The suction cup of a picking robot rides on a sprung slide, which gives way when the cup meets an item. We need the piece that ends this travel.

Zero is the upper face of a ring magnet, 42 mm across, that is fixed round the slide's lower end. The slide is an aluminium tube, 29.92 mm outside and 22 mm inside. It moves up through a plastic guide bush whose lower face, 44 mm across, stands at 76 mm when the slide is fully out. The travel must end at 30 mm. A keyway in the slide comes down to 54 mm. Nothing may stand out beyond the bush's 44 mm. At the stop, the robot's wrist can press with about 250 N. The piece must never creep along the slide. The tool is used indoors, all day. We build 150 tools a year.

Travel and bush fix the height: 76 − 30 = 46 mm. A ring that long would be hard to press on over its whole length, so only the lowest 16 mm grips. There the bore is 29.84 mm, 0.08 mm under the slide. Above, it opens to 30.2 mm and slides on freely.

The gripping end is 40 mm outside, a wall of 5 mm. The press gives about 27 MPa over 1,508 mm², which holds some 4 kN at a friction of 0.1, against the 250 N at the stop. The hoop stress is about 95 MPa, well within 6061-T6. The upper part only passes on the push, so it is thinned to 36 mm. Its end face meets the plastic with about 1 MPa.

I turn it from bar in 6061-T6 and anodise it black with the fits masked, so that the coat does not change the press.

The part in CadQuery (millimetres):

```python
"""Stop collar, about z. The magnet's upper face, the brief's zero, lies at z = -210 here; up is +z."""

import cadquery as cq

LEAD_IN = 0.5
TOOL_END = -130
SLIDE_D = 30
SLIDE_END = -210
SLIDE_TRAVEL = 30
COLLAR_Z, COLLAR_D = TOOL_END - 4 - SLIDE_TRAVEL, 40
COLLAR_PROFILE = [(COLLAR_D / 2 - 1, SLIDE_END), (COLLAR_D / 2, SLIDE_END + 1), (COLLAR_D / 2, SLIDE_END + 16), (COLLAR_D / 2 - 2, SLIDE_END + 18), (COLLAR_D / 2 - 2, COLLAR_Z - LEAD_IN), (COLLAR_D / 2 - 2.5, COLLAR_Z)]
COLLAR_BORE = [(SLIDE_D / 2 - 0.08, SLIDE_END), (SLIDE_D / 2 - 0.08, SLIDE_END + 16), (SLIDE_D / 2 + 0.1, SLIDE_END + 18), (SLIDE_D / 2 + 0.1, COLLAR_Z)]  # its thick end is pressed onto the slide


def bush(outside, bore):
    return cq.Workplane("XZ").polyline(outside + bore[::-1]).close().revolve(360, (0, 0, 0), (0, 1, 0))


def make_stop_collar():
    return bush(COLLAR_PROFILE, COLLAR_BORE)


result = make_stop_collar()
```
